A drone's battery case, with walls 2.8 mm thick, is open at both ends. A plate closes the upper end, and a cup, whose rim faces the case's walls, closes the lower one; this part keeps spray and rinsing water out of both joints. Measured from the centre, the case's end is 260 x 114 mm, or 118 over the ribs on its long sides, with a track for a guide rail sunk in each short side, 51.2 mm wide and 3 mm deep. M5 screws pass at (±124, ±51), each through a steel spacer, 8 mm across, that fixes the gap at 2 mm. The cup's rim can sag by 0.15 mm between screws. The cells, 230.4 x 104 mm, stand inside. At the upper end a frame glued to the cells has two upright walls, between 121 and 124 mm to either side, that end flush with the case; it should be held down too. The pack sees heat, vibration and fertiliser; 1,000 pieces are needed a year.

The faces are a sawn profile and a plate or rim that bends slightly, so the seal must follow errors of some tenths. An O-ring would need a groove that the thin case wall has no room for. I use a flat piece of closed-cell EPDM sponge, 3 mm thick. The spacers squeeze it to 2 mm, and 0.15 mm of sag uses only part of that 1 mm.

Its outline follows the case over its ribs, but stands 0.6 mm back from the rail tracks, so that squeezed sponge doesn't rub on the rails. The window is 232 x 105 mm: it clears the cells, yet leaves sponge over both walls of the frame, which holds it down.

Four holes of 8.2 mm fit round the spacers. A steel-rule die stamps the whole shape from sheet in one stroke, and the same piece serves both ends.

CAD program (build123d, mm):

```python
"""Case gasket. Closed-cell EPDM sponge, one at each end of the case; the upper one also holds the cell frame down."""

from build123d import *

SIDES = (1, -1)


def four(x, y):
    return [(i * x, j * y) for i in SIDES for j in SIDES]


def paired(points):
    """Points and their mirror images across x = 0."""
    return [*points, *[(-x, *rest) for x, *rest in reversed(points) if x]]


PACK_W = 260
PACK_D = 118
PACK_SCREWS = four(124, 51)
TRACK = (51.2, 3)
SEAL_T = 3
SEAL_SPACER = 8
CELLS = 18
CELL = (12.8, 104, 236)


def rounded(corners, radius=0):
    """A face through (x, y) or (x, y, radius) corners."""
    face = Face(Wire.make_polygon([c[:2] for c in corners]))
    for c in corners:
        if r := c[2] if len(c) > 2 else radius:
            face = face.fillet_2d(r, [face.vertices().sort_by_distance(c[:2])[0]])
    return face if face.normal_at().Z > 0 else -face


CELL_ROOM = (CELLS * CELL[0] + 1.6, CELL[1] + 1)


def pack_outline(depth, stock=0, corner=0):
    """A track for a guide rail is sunk in each short side. stock: what is left on the track's faces; below zero, the track is roomier."""
    x, y, track = PACK_W / 2, depth / 2, TRACK[0] / 2 - stock
    end = [(x, y, 3), (x, track, corner / 3), (x - TRACK[1] + stock, track, corner)]
    return rounded(paired([*end, *[(x, -y, r) for x, y, r in reversed(end)]]))


def base_flat(hole):
    """The outline with its four holes. Its tracks are roomier than the case's, so that the sponge keeps off the rails."""
    with BuildSketch() as flat:
        add(pack_outline(PACK_D, -0.6, 2.1))
        with Locations(*PACK_SCREWS):
            Circle(hole / 2, mode=Mode.SUBTRACT)
    return flat.sketch


with BuildPart() as seal:
    with BuildSketch():
        add(base_flat(SEAL_SPACER + 0.2))
        RectangleRounded(*CELL_ROOM, 1, mode=Mode.SUBTRACT)
    extrude(amount=SEAL_T)

result = seal.part
```
